Four identical brackets keep a 30 kg robot controller in place inside a cabinet that gets wheeled over door sills.

- Datum: the corner where the line of the controller's upright side, carried down, meets the top of a steel rail, 38 mm wide, that it stands on with feet 13 mm high.
- The controller has an M6 thread in its side, 32 mm up from the corner.
- The rail has an M6 thread in its top, 22 mm out from the corner and on the rail's centreline.
- Both screws have 10 mm cap heads and go in with a hex key.
- Expect the controller to stand up to 0.5 mm off its nominal place.
- Load: 1 g sideways on the controller, shared by the four.
- Dry cabinet interior.
- 400 a year.

Two threads on faces at right angles call for a plain angle. It is cut by laser from 3.04 mm DC01, folded once and zinc plated.

One g on 30 kg is 294 N, or 74 N for each bracket. At 32 mm that bends the sheet with 2.4 N m, and the foot, 22.4 mm wide beside its hole, sees about 68 MPa, which soft steel bears easily. The full width of 30 mm leaves 4 mm of rail on each side.

The upright is 45 mm and the foot 35 mm, so each hole has 13 mm from its centre to the end. The holes are 7.6 mm for M6 screws. That gives 0.8 mm each way at each leg, enough for the controller's 0.5 mm. The foot screw's head stays 14 mm from the upright, so both screws can be reached with the bracket in place.

The model, in OpenSCAD:

```openscad
// Controller bracket.

$fn = 96;

CLEAR_M6 = 6.6;
CONTROLLER_BRACKET = [35, 45, 30, 3.04];  // foot, upright, width, thickness
BRACKET_HOLES = [22, 32];                 // along the foot, up the upright
eps = 0.01;

function arc(centre, r, from, to, steps = $fn / 4) =
    [for (k = [0:steps])
        let (angle = from + (to - from) * k / steps)
        centre + r * [cos(angle), sin(angle)]];

// Angle of sheet of thickness t, bent at an inner radius of t.
module folded(foot, upright, t) {
    bend = [2 * t, 2 * t];
    polygon(concat(
        [[0, upright]],
        arc(bend, 2 * t, 180, 270),
        [[foot, 0], [foot, t]],
        arc(bend, t, 270, 180),
        [[t, upright]]
    ));
}

// Its back at x = 0, on the controller's side.
module controller_bracket() {
    foot = CONTROLLER_BRACKET[0];
    upright = CONTROLLER_BRACKET[1];
    w = CONTROLLER_BRACKET[2];
    t = CONTROLLER_BRACKET[3];

    difference() {
        rotate([90, 0, 0])
            linear_extrude(height = w, center = true)
                folded(foot, upright, t);

        translate([BRACKET_HOLES[0], 0, -eps])
            cylinder(d = CLEAR_M6 + 1, h = t + 2 * eps);

        translate([-eps, 0, BRACKET_HOLES[1]])
            rotate([0, 90, 0])
                cylinder(d = CLEAR_M6 + 1, h = t + 2 * eps);
    }
}

controller_bracket();
```
